Job: protect an outboard motor's painted aluminium gearcase from corrosion in salt water by wasting away in its place. The owner will replace it, so one screwdriver must be enough.

It mounts under a plate just ahead of the propeller. The plate's underside rises 1.3 degrees to each side of the centre line. Take the centre of the M6 threaded hole in that plate as datum; the thread is 11 mm deep. The gearcase's strut ends 21 mm ahead of the hole. The propeller's blade tips pass 10 mm below the plate, starting 27 mm behind the hole. The plate is at least 50 mm wide here. The propeller shaft's housing lies 82 mm below the plate, straight under the hole.

It must touch the gearcase's metal to work, and water must reach it freely. Quantity: 5,000 a year with new motors.

The part has to be less noble than aluminium in salt water and easy to cast, so it is a zinc die casting, left bare. It touches the plate along the centre line, with 0.25 mm open at its sides. On the gearcase's paint, it would have only the screw to join it to the metal. So the gearcase's designer is asked to have the thread and a seat of 28 x 22 mm under the block masked before painting, and the zinc then bears on bare aluminium.

It is a block 28 mm long, 22 mm wide and 11 mm deep, weighing about 27 g. It reaches 10 mm ahead of the screw and 18 mm behind it, which leaves 11 mm to the strut and 9 mm to the blade tips. The underside slopes up toward the propeller, to under 5 mm at the rear end.

The M6 pan-head screw sits in a recess at least 12.4 mm wide, with 3.5 mm of zinc under its head. The head stays inside the block, out of the flow. Only 74 mm is free between the head and the shaft's housing, too little for an ordinary screwdriver, so the owner needs an offset one with a size 3 cross tip, and the manual must say so. The sides have 8 degrees of draft, so the block leaves the die easily.

The part in FreeCAD (millimetres):

```python
"""Anode."""

import math

import FreeCAD as App
import Part
from FreeCAD import Vector

inset = 11 * math.tan(math.radians(8))

# Tapered walls at the two ends, then along the two sides.
ends = Part.Face(Part.makePolygon([
    Vector(-10, -6, 0),
    Vector(18, -6, 0),
    Vector(18 - inset, -6, -11),
    Vector(-10 + inset, -6, -11),
    Vector(-10, -6, 0),
])).extrude(Vector(0, 12, 0))

sides = Part.Face(Part.makePolygon([
    Vector(-5, -11, 0),
    Vector(-5, 11, 0),
    Vector(-5, 11 - inset, -11),
    Vector(-5, -11 + inset, -11),
    Vector(-5, -11, 0),
])).extrude(Vector(18, 0, 0))

# The rounded corners are quarter cones.
corners = []
for x, y, angle in [(13, 6, 0), (-5, 6, 90), (-5, -6, 180), (13, -6, 270)]:
    centre = Vector(x, y, -11)
    corner = Part.makeCone(5 - inset, 5, 11, centre, Vector(0, 0, 1), 90)
    corner.rotate(centre, Vector(0, 0, 1), angle)
    corners.append(corner)

anode = ends.multiFuse([sides] + corners).removeSplitter()

# A side view, drawn right across.
points = [(-12, 1), (-12, -11), (0, -11), (20, -4), (20, 1), (-12, 1)]
silhouette = Part.Face(
    Part.makePolygon([Vector(x, -200, z) for x, z in points])
).extrude(Vector(0, 400, 0))

points = [(0, 0), (3.3, 0), (3.4, -3.5), (6.2, -3.5), (6.5, -12), (0, -12), (0, 0)]
turned = Part.Face(
    Part.makePolygon([Vector(x, 0, z) for x, z in points])
).revolve(Vector(0, 0, 0), Vector(0, 0, 1), 360)

result = anode.common(silhouette).cut(turned).removeSplitter()
Part.show(result)
```
